Behind the patient's pelvis, a cross beam carries both powered legs of an exoskeleton and lets them slide sideways to suit his hips; 100 a year. Take the middle of its rear face as datum. A support behind has four M8 threads, 43 to each side, 9.5 below and 11.5 above; its ledge, 22.5 below, is bolted from underneath by M10 screws 12 ahead and 28 to each side. A body plate lies against the front, 25 ahead. Three cable clips are held to the rear face by M4 screws at mid-height, 79.5 and 106.5 to the left and 79.5 to the right. Each leg's slide rail, 42 wide and 140 long, starts 113 from the middle with its seat 16 ahead, and is held by M4 screws at 60 x 24 pitch. A 5 mm locking pin comes down to 18 above, 8 ahead, at five settings from 166.5 to 216.5 out. Stop plates are screwed on 268 out, by M4 screws 5.5 and 19.5 ahead, 14 above and below. At worst a 100 kg patient's whole weight comes on one leg, 177 ahead of the pin, with 92 N m of twist from its drive.

Flat bar of 25 x 45 fills the space between support and body plate, so the beam is sawn from 6061 to 536 mm and machined only where it must be. Both rail seats are milled in one set-up, which makes them parallel and level with each other.

The seats leave 16 mm of thickness. There, 981 N x 177 mm plus 92 N m twists the bar with about 266 N m, or some 87 MPa in shear before the screw holes are counted; 6061-T6 yields at about 160.

Beyond each rail a land 37 mm high keeps the full 25 mm thickness. It gives the stop plate's front screws metal to hold in, and is narrow enough for the rail's carriage to slide on over it. On each side five 5.2 mm holes, 12.5 apart and 5.5 deep, take the locking pin in the middle of the remaining thickness. Hard anodising protects them from wear.

The model, in OpenSCAD:

```openscad
// Pelvis beam. x is forward, y left and z up; the middle of its rear face lies at (490, 0, 977.5).

$fn = 96;
eps = 0.01;

CLEAR_8 = 9;  // clearance hole
CLIP_X = 11.5;
TRUNK_Y = 95;
STOP_CABLE_Y = 68;
CELL_CABLE_Y = -68;
POST_X = 502;
POST_Y = 28;
BAR_X = [490, 515];
BAR_Z = [955, 1000];
BAR_END = 268;
BAR_MIDDLE = (BAR_Z[0] + BAR_Z[1]) / 2;
WIDTH_RANGE = [-37.5, 12.5];  // each side
WIDTH_STEP = 12.5;
INDEX_X = 498;
SLIDE_SEAT = 506;
SLIDE_Y = [113, 253];
SLIDE_SCREWS = [for (y = [SLIDE_Y[0] + 10 : 60 : SLIDE_Y[1] - 1], z = [-12, 12]) [y, BAR_MIDDLE + z]];
END_SCREWS = [for (x = [495.5, 509.5], z = [-14, 14]) [x, BAR_MIDDLE + z]];
BACK_BOLTS = [for (y = [-43, 43], z = [968, 989]) [y, z]];
DRIVE_Y = 212;

CLIP_SCREWS = [for (y = [TRUNK_Y, STOP_CABLE_Y, CELL_CABLE_Y]) [y + sign(y) * CLIP_X, BAR_MIDDLE]];
POSTS = [[POST_X, -POST_Y], [POST_X, POST_Y]];
HIP_ARM_Z = [-16, 0];
INDEX_Y = DRIVE_Y + (HIP_ARM_Z[0] + HIP_ARM_Z[1]) / 2;

// A box between two limits on each axis.
module block(x, y, z) {
    translate([x[0], y[0], z[0]])
        cube([x[1] - x[0], y[1] - y[0], z[1] - z[0]]);
}

// Holes along x at points (y, z).
module holes_x(d, points, start, end) {
    for (p = points)
        translate([start, p[0], p[1]])
            rotate([90, 0, 90])
                cylinder(d = d, h = end - start);
}

// Holes along y at points (x, z).
module holes_y(d, points, start, end) {
    for (p = points)
        translate([p[0], end, p[1]])
            rotate([90, 0, 0])
                cylinder(d = d, h = end - start);
}

// Holes along z at points (x, y).
module holes_z(d, points, start, end) {
    for (p = points)
        translate([p[0], p[1], start])
            cylinder(d = d, h = end - start);
}

module both_sides() {
    children();
    mirror([0, 1, 0]) children();
}

module bar() {
    block([BAR_X[0], SLIDE_SEAT], [-BAR_END, BAR_END], BAR_Z);
    block(BAR_X, [1 - SLIDE_Y[0], SLIDE_Y[0] - 1], BAR_Z);
    // the block slides on over this land
    both_sides()
        block([SLIDE_SEAT - 1, BAR_X[1]], [SLIDE_Y[1] + 1, BAR_END], [BAR_MIDDLE - 18.5, BAR_MIDDLE + 18.5]);
}

difference() {
    bar();
    holes_z(10, POSTS, BAR_Z[0] - eps, BAR_Z[0] + 31);
    holes_x(CLEAR_8, BACK_BOLTS, BAR_X[0] - eps, BAR_X[1] + eps);
    holes_x(4, CLIP_SCREWS, BAR_X[0] - eps, BAR_X[0] + 11);
    both_sides() {
        holes_x(4, SLIDE_SCREWS, BAR_X[0] - eps, SLIDE_SEAT + eps);
        holes_z(5.2, [for (w = [WIDTH_RANGE[0] : WIDTH_STEP : WIDTH_RANGE[1]]) [INDEX_X, INDEX_Y + w]],
                BAR_Z[1] - 5.5, BAR_Z[1] + eps);
        holes_y(4, END_SCREWS, BAR_END - 10, BAR_END + eps);
    }
}
```
